Each side frame of a hanging garden bench has an upright front post of 22 mm tube and, further back, a 4 mm steel plate, joined only by the armrest above, and this piece closes the frame lower down. It runs level, 50 mm above the bolt through which the seat thrusts the post forward; measured from the post's axis, the plate spans 460 to 520 mm to the rear at this height, its outer face lies 11 mm inboard of the axis, and the head of a pivot bolt on that face reaches to 23 mm below the piece's centre line. When three adults lean back, the piece is pulled with about 2.5 kN; it is outdoors all season, and 40,000 are made a year.

The load is a straight pull, so a thin tube is enough: 22 × 1.2 mm in S235. Its section of 78 mm² sees 2,500 / 78 = 32 MPa. The plate's middle lies 13 mm off the tube's axis, which adds bending of 2,500 × 13 / 387 = 84 MPa. The sum is about half the yield.

The diameter follows from the neighbours. With a radius of 11 mm, a tube centred on the post just touches the plate's outer face, so it is welded there without a bracket. It also clears the pivot bolt's head by 12 mm.

The front end is notched to 22 mm and closes round the post for welding. The rear end is sawn square, 505 mm behind the post's axis. The tube thus overlaps the plate by 45 mm, enough for a long weld, and stops 15 mm short of its rear edge. The open end takes a standard plug. Powder coat goes on after welding.

The part in CadQuery (millimetres):

```python
"""Side tie."""

import cadquery as cq

SIDE = (22, 2.5)
SIDE_TIE = (22, 1.2)
SIDE_TIE_L = 505
COPE_LAND = 4


def straight_tube(start, end, d, wall):
    return (
        cq.Workplane("YZ", origin=(start, 0, 0))
        .circle(d / 2)
        .circle(d / 2 - wall)
        .extrude(end - start)
    )


def coped(stock, notches):
    """A length along X, notched at (place, diameter) to the tubes that it meets."""
    for at, d in notches:
        stock = stock.cut(
            cq.Workplane("XY", origin=(at, 0, 0)).circle(d / 2).extrude(d, both=True)
        )
    return stock


result = coped(straight_tube(COPE_LAND, SIDE_TIE_L, *SIDE_TIE), [(0, SIDE[0])])
```
